This joint sets a leg of a crop-spraying drone on its landing skid. The skid is a level 16 mm aluminium tube with its axis 15 mm above the ground, cross-drilled for M3. The leg, a 22 mm laminate tube with a 2 mm wall, stands square to the skid, ends 10 mm short of the skid's axis and leans outward by 22°. On one side a foam sleeve begins 14 mm along the skid from the leg's axis. A hard landing brings 192 N straight up, and mud, stones and spray are normal. Legs are replaced in the field with a hexagon key and a small spanner. Count on 12,000 a year.

Leaning the leg only turns it about the skid's own axis, so the two bores still cross at right angles. One tee therefore fits all four corners, at any lean.

It is moulded in PA6-GF30, which takes knocks and mud without corroding. Slides form both bores. The skid's ring is 26 mm long and 23 mm across, and stays 3.5 mm off the ground. Its bore opens from 16.3 mm in the middle toward both ends, as draft for the slides, and an M3 screw through the skid fixes it.

The leg's seat is bored to 22.06 mm over 32 mm of depth. A slit, 17 mm long, and one M3 screw with a nut pinch the leg, so it comes out with key and spanner. The leg stands on the seat's floor: of 192 N, 178 N run along it, and on the tube's 126 mm² end that is 1.4 MPa. The screw only has to stop it from pulling out.

CAD program (build123d, mm):

```python
"""Skid tee. Its origin is where the axes of skid and leg cross; x runs along the skid and z up the leg, which on the drone leans by 22 degrees."""

import math
from build123d import *

CLEAR = {3: 3.4, 4: 4.5, 5: 5.5}
SLIT = 1.5
SEAT_PLAY = 0.06
SKID_D = 16
LEG_D = 22
LEG_FROM = 10
BARREL_R = 14
TEE_H = 42
PINCH_AT = 18
PINCH_HALF = 6
TEE_HALF, TEE_RING_D, SKID_PLAY = 13, 23, 0.3
UP = Vector(0, 0, 1)
STAND = (Align.CENTER, Align.CENTER, Align.MIN)
CUT = Mode.SUBTRACT


def tan(degrees):
    return math.tan(math.radians(degrees))


def outline(points, plane=Plane.XY, radius=0):
    with BuildSketch(plane) as sketch:
        Polygon(*points, align=None)
        if radius:
            fillet(sketch.vertices(), radius)
    return sketch.sketch


def oblong(u0, u1, v0, v1, plane=Plane.XY, radius=0):
    return outline([(u0, v0), (u1, v0), (u1, v1), (u0, v1)], plane, radius)


def turned(profile, at=(0, 0, 0), mode=Mode.ADD):
    """Revolves a profile of (radius, z) about an upright axis."""
    revolve(outline(profile, Plane(at, x_dir=(1, 0, 0), z_dir=(0, -1, 0))), Axis(at, UP), mode=mode)


def rod(at, along, d, length, end_d=None, mode=Mode.ADD):
    with Locations(Plane(at, z_dir=along)):
        if end_d:
            Cone(d / 2, end_d / 2, length, align=STAND, mode=mode)
        else:
            Cylinder(d / 2, length, align=STAND, mode=mode)


def plain(at, along, d, depth, **more):
    return dict(at=tuple(at), along=tuple(along), d=d, depth=depth, **more)


def core_out(holes):
    """Plain holes that pins of the mould form."""
    for hole in holes:
        rod(hole["at"], hole["along"], hole["d"], hole["depth"], hole.get("end_d"), mode=CUT)


TEE_PINCH_Z = TEE_H - 6
TEE_HOLES = [plain((PINCH_AT, -PINCH_HALF, TEE_PINCH_Z), (0, 1, 0), CLEAR[3], 2 * PINCH_HALF + 1), plain((0, -12, 0), (0, 1, 0), 3.2, 25)]


def leg_seat(mouth, floor, finished):
    """The bore for a leg: cored with draft, then bored."""
    way = math.copysign(1, floor - mouth)
    wide, narrow = (LEG_D / 2 + SEAT_PLAY / 2,) * 2 if finished else (LEG_D / 2 - 0.2, LEG_D / 2 - 0.2 - abs(floor - mouth) * tan(1.6))
    turned([(0, mouth), (LEG_D / 2 + 0.6, mouth), (wide, mouth + way * (LEG_D / 2 + 0.6 - wide)), (narrow, floor), (0, floor)], mode=CUT)


def slit(mouth, end, plane=Plane.XZ):
    with BuildPart() as wedge:
        extrude(outline([(-1.4, mouth), (1.4, mouth), (SLIT / 2, end), (-SLIT / 2, end)], plane), 30)
    return wedge.part


TEE_SLIT = (TEE_H, TEE_H - 17, Plane.YZ)


def skid_seat(side):
    with BuildPart() as seat:
        rod((0, 0, 0), (side, 0, 0), SKID_D + SKID_PLAY, TEE_HALF + 1, SKID_D + 2 * SKID_PLAY)
    return seat.part


finished = True

with BuildPart() as tee:
    turned([(0, 0), (8.5, 0), (10, 5.5), (BARREL_R - 0.5, 10.5), (BARREL_R - 0.5, TEE_H), (0, TEE_H)])
    rod((-TEE_HALF, 0, 0), (1, 0, 0), TEE_RING_D, 2 * TEE_HALF)
    for side in (1, -1):  # seats of the cross screw and its nut
        rod((0, side * 9, 0), (0, side, 0), 9, 3, 8)
    extrude(oblong(8, PINCH_AT + 4.5, TEE_PINCH_Z - 5, TEE_PINCH_Z + 5, Plane.XZ, 3), PINCH_HALF, taper=1, both=True)
    leg_seat(TEE_H, LEG_FROM, finished)
    add(slit(*TEE_SLIT), mode=CUT)
    add([skid_seat(side) for side in (1, -1)], mode=CUT)
    core_out(TEE_HOLES)

result = tee.part
```
